The bottom of a mist cabinet closes a sheet-metal wall that measures 289.6 × 277.6 mm inside, with 20 mm corner radii. From the middle of its underside (y rearward): M4 screws come through the side walls at y -90 and 70, z 13, and bring down 330 N with the tank full. Four rubber feet stand below at x ±112, y ±95. On top come six M4 posts at x -119, 0 and 119, y -113 and 57; a circuit board on six clinched standoffs at x -125.5, -62 and 1.5, y 74.5 and 125.5; and a G1/2 drain cock through the rear at x 18, z 27. A 12 mm overflow hose in a grommet for a 16 mm hole passes at x 45, y -15. A fan draws its air in here, past six warm atomiser drivers between x -100 and 32, y -94 and 38. Disinfectant may drip. 100 a year.

Dripping disinfectant and a load of 330 N call for stainless sheet: 304, 1.5 mm, laser-cut, bent and passivated.

Four lips, 22 mm high, make it a shallow pan that fills the wall's section and stiffens its edges. They stop 26 mm short of the corners to clear the wall's radii. The side lips carry clinch nuts for the M4 screws, since the inside is out of reach once the cabinet is closed. These nuts and the board's standoffs must be the hardened kind for stainless sheet: common ones don't bite into 304, and would spin.

Each screw brings about 83 N, 33 mm outside a foot's centre: 2.7 N m. If a strip 60 mm wide carries that, it sees about 120 MPa.

The drain cock's hole, 21.5 mm wide at z 27, reaches above the lip, so the rear lip has a tab up to z 46.

Under each atomiser driver are three slots of 34 × 4 mm. The incoming air cools the drivers first, and drips fall through.

The part in build123d (millimetres):

```python
"""Cabinet floor."""

import math
from build123d import *

def sin(angle): return math.sin(math.radians(angle))


def tan(angle): return math.tan(math.radians(angle))


def corners(x, y, at=(0, 0)):
    return [(at[0] + i * x, at[1] + j * y) for i in SIDES for j in SIDES]


def oblong(w, h, r=0, at=(0, 0)):
    return [(at[0] + i * w / 2, at[1] + j * h / 2, r) for i, j in ((1, -1), (1, 1), (-1, 1), (-1, -1))]


SIDES = (1, -1)
CAB_W = 292
CAB_L = 280
CAB_R = 20
CAB_Z = 272
TANK_Z = 442
CLINCH_HOLE = {4: 5.4, 5: 6.4}
STANDOFF_HOLE = 4.2
SHEET_T = 1.5
BOARDS = {"Computer": (100, 70, 45, -88), "Expansion board": (70, 45, -55, -100), "Amplifier": (60, 40, -60, -40),  # width, length, x, y
          "Controller board": (90, 56, 48, -16), "Power board": (170, 80, 0, 62), "Mist board": (136, 60, -62, 100), "Brake board": (70, 80, -120, 161)}
WRAP_T = 1.2
PAN_LIP = 22
PAN_SCREWS = [(y, z) for z in (CAB_Z + 13, TANK_Z - 13) for y in (-90, 70)]
TUB_L = 150
TUB_Y = -28
TUB_POSTS = [(x, TUB_Y + end * (TUB_L / 2 + 10)) for x in (-119, 0, 119) for end in (-1, 1)]
PIEZOS = [(-34 + 44 * i, TUB_Y + 44 * j) for i, j in ((-1, 1), (-1, 0), (-1, -1), (0, 0), (0, -1), (1, -1))]  # centres of the six atomiser drivers
DRAIN_AT = (18, -15)
OVERFLOW_AT = (45, -15)
DRAIN_Z = 299
HOSE_HOLE = 16
Z = Vector(0, 0, 1)
CUT = Mode.SUBTRACT


def rounded(points):
    """A closed wire through (u, v) or (u, v, corner radius)."""
    spots, turns = [Vector(p[0], p[1]) for p in points], []
    for k, p in enumerate(points):
        here = spots[k]
        back, on = (spots[k - 1] - here).normalized(), (spots[(k + 1) % len(spots)] - here).normalized()
        radius, half = p[2] if len(p) > 2 else 0, back.get_angle(on) / 2
        run = radius / tan(half)
        turns.append((here + back * run, here + (back + on).normalized() * (radius / sin(half) - radius), here + on * run) if radius else (here,))
    edges = []
    for turn, after in zip(turns, turns[1:] + turns[:1]):
        if len(turn) > 1:
            edges.append(Edge.make_three_point_arc(*turn))
        if (after[0] - turn[-1]).length > 1e-6:
            edges.append(Edge.make_line(turn[-1], after[0]))
    return Wire(edges)


def sketch(plane, points):
    """The face inside an outline, looking along the plane's normal."""
    face = Face(rounded(points))
    return (face if face.normal_at().Z > 0 else -face).moved(plane.location)


def folded(path, t, r):
    """The section of a bent sheet that lies to the left of path, with inside radius r."""
    spots, near, far = [Vector(*p) for p in path], [], []
    for k, p in enumerate(spots):
        a = (p - spots[k - 1] if k else spots[1] - p).normalized()
        b = (spots[k + 1] - p).normalized() if k + 1 < len(spots) else a
        q, turn = p + Z.cross(a + b) * (t / (1 + a.dot(b))), round(a.cross(b).Z, 6)
        near.append((p.X, p.Y, turn and (r + t if turn > 0 else r)))
        far.append((q.X, q.Y, turn and (r if turn > 0 else r + t)))
    return near + far[::-1]


def across(x): return Plane.YZ.offset(x)


def upright(y): return Plane.XZ.offset(-y)


def slab(plane, points, depth, mode=Mode.ADD):
    extrude(sketch(plane, points), amount=depth, dir=plane.z_dir, mode=mode)


def pins(plane, points, d, length, mode=Mode.ADD):
    """Round bosses on the plane, along its normal (against it for a negative length)."""
    with Locations(*[plane.location * Pos(u, v, length / 2) for u, v in points]):
        Cylinder(d / 2, abs(length), mode=mode)


def holes(plane, points, d, depth):
    pins(plane, points, d, depth, CUT)


PAN_X, PAN_Y = CAB_W / 2 - WRAP_T, CAB_L / 2 - WRAP_T - 0.3


def pan(t):
    """A sheet with four lips that fills the cabinet's section."""
    x, y, corner = PAN_X, PAN_Y, CAB_R + 6
    with BuildPart() as p:
        slab(upright(y - corner), folded([(-x, PAN_LIP), (-x, 0), (x, 0), (x, PAN_LIP)], t, t), 2 * (y - corner))
        slab(across(corner - x), folded([(-y, PAN_LIP), (-y, 0), (y, 0), (y, PAN_LIP)], t, t), 2 * (x - corner))
        slab(Plane.XY, oblong(2 * x - 10, 2 * y - 10, CAB_R - 4), t)
        holes(across(-x), [(v, z - CAB_Z) for v, z in PAN_SCREWS[:2]], CLINCH_HOLE[4], 2 * x)
    return p.part


def board_holes(name, placed=True):
    w, l, x, y = BOARDS[name]
    at = (x, y) if placed else (0, 0)
    return corners(w / 2 - 4.5, l / 2 - 4.5, at) + (corners(0, l / 2 - 4.5, at)[:2] if w > 120 else [])


COCK_HOLE, COCK_TAB = 21.5, 20  # passes G1/2; half width of the tab that a lip has for its cock


def cock_tab(x, z, t):
    slab(upright(PAN_Y), [(x - COCK_TAB, 10), (x + COCK_TAB, 10), (x + COCK_TAB, z + 19, 6), (x - COCK_TAB, z + 19, 6)], t)
    holes(upright(PAN_Y), [(x, z)], COCK_HOLE, t)


with BuildPart() as p:
    add(pan(SHEET_T))
    cock_tab(DRAIN_AT[0], DRAIN_Z - CAB_Z, SHEET_T)
    for points, d in ((TUB_POSTS, 4.5), (board_holes("Mist board"), STANDOFF_HOLE), ([OVERFLOW_AT], HOSE_HOLE)):
        holes(Plane.XY, points, d, SHEET_T)
    for x, y in PIEZOS:  # the fan draws its air in under the piezo drivers
        for k in (-10, 0, 10):
            slab(Plane.XY, oblong(34, 4, 2, (x, y + k)), SHEET_T, CUT)

result = p.part
```
